This panel closes the back of a gas grill's cabinet, where the gas bottle stands. Positions are from the middle of the opening, seen from the front.

- Opening: 700 wide and 588 high, between two posts 40 wide. The posts' rear faces are flush with the frames above and below.
- Screw holes in the posts for 4.2 mm tapping screws: 365 to each side, at heights -260, 0 and +260.
- A bottle bracket, 160 wide and 50 high, is welded to the inside, 174 to the left and 92 below the middle. It takes about 40 N when the cart stands on a slope.
- The gas hose must pass out 300 to the right and 86 above the middle, through a rubber grommet made for a 30 mm hole.
- Leaked gas must get out low down, and warm air high up.
- Outdoors all year. 2,500 a year.

A flat sheet over the opening would do, but its long edges would be limp. I fold 20 mm lips along top and bottom. They go into the opening with 0.5 mm to spare at each, which also sets the panel's height as it is fitted.

It is 1.5 mm galvanised steel, laser cut and folded, since 2,500 a year doesn't pay for a press tool. It can be welded to the bracket and powder coated afterwards.

The sheet is 750 wide, so it laps 25 mm over each post. The six screw holes are 5.5 mm for a 4.2 mm screw, which takes up the errors of folding.

Two groups of twelve slots, 120 × 12, sit 229 mm above and below the middle. Each group opens about 170 cm². They leave the bracket's place and the 30 mm hose hole in plain sheet.

The part in CadQuery (millimetres):

```python
"""Rear panel. Laps over the rear posts; its lips go in between them.
Drawn lying about its middle, outer face up: x runs to the right as seen from the front, y down the cabinet."""

import cadquery as cq

WIDTH = 780
CASTOR_H = 135
PLATE_T = 4
BASE_H = 40
SIDE_H = 588
POST = 40
SHEET = 1.5
BEND = 2 * SHEET
OPENING = WIDTH - 2 * POST
BASE_Z = CASTOR_H + PLATE_T
FLOOR_Z = BASE_Z + BASE_H
SEAM_Z = FLOOR_Z + SIDE_H
FIT_GAP = 0.5  # each side of a coated part that goes in between two others
M5_CLEAR = 5.5
REAR_W, REAR_LIP, REAR_SCREWS = 750, 20, [(s * 365, z) for s in (-1, 1) for z in (-260, 0, 260)]  # x, z from its middle
MIDDLE_Z = FLOOR_Z + SIDE_H / 2
BAFFLE_Z = SEAM_Z - 58
VENT_L, VENT_W, VENT_PITCH = 120, 12, 150  # rear vents
GROMMET_X, GROMMET_Z = 300, BAFFLE_Z - 150  # the hose's way out to a bottle that stands outside
GROMMET_HOLE = 30


def folded(width, length, lip, t=SHEET):
    """Sheet with its outer face on XY and a lip down at each end of its length; the inside radius is t."""
    outer = cq.Workplane("XY").rect(width, length).extrude(-lip).edges("|X and >Z").fillet(2 * t)
    inner = (
        cq.Workplane("XY", origin=(0, 0, -t))
        .rect(width, length - 2 * t)
        .extrude(t - lip)
        .edges("|X and >Z")
        .fillet(t)
    )
    return outer.cut(inner)


y = SIDE_H / 2 - FIT_GAP
vents = [
    ((i - 1.5) * VENT_PITCH, side * (SIDE_H - 130) / 2 + row * 2 * VENT_W)
    for side in (-1, 1)
    for i in range(4)
    for row in (-1, 0, 1)
]

result = (
    cq.Workplane("XY")
    .rect(REAR_W, 2 * (y - BEND))
    .extrude(-SHEET)
    .union(folded(OPENING - 2 * BEND, 2 * y, REAR_LIP))
    .pushPoints(vents)
    .slot2D(VENT_L, VENT_W)
    .cutBlind(-SHEET)
    .pushPoints(REAR_SCREWS)
    .hole(M5_CLEAR)
    .pushPoints([(GROMMET_X, MIDDLE_Z - GROMMET_Z)])
    .hole(GROMMET_HOLE)
)
```
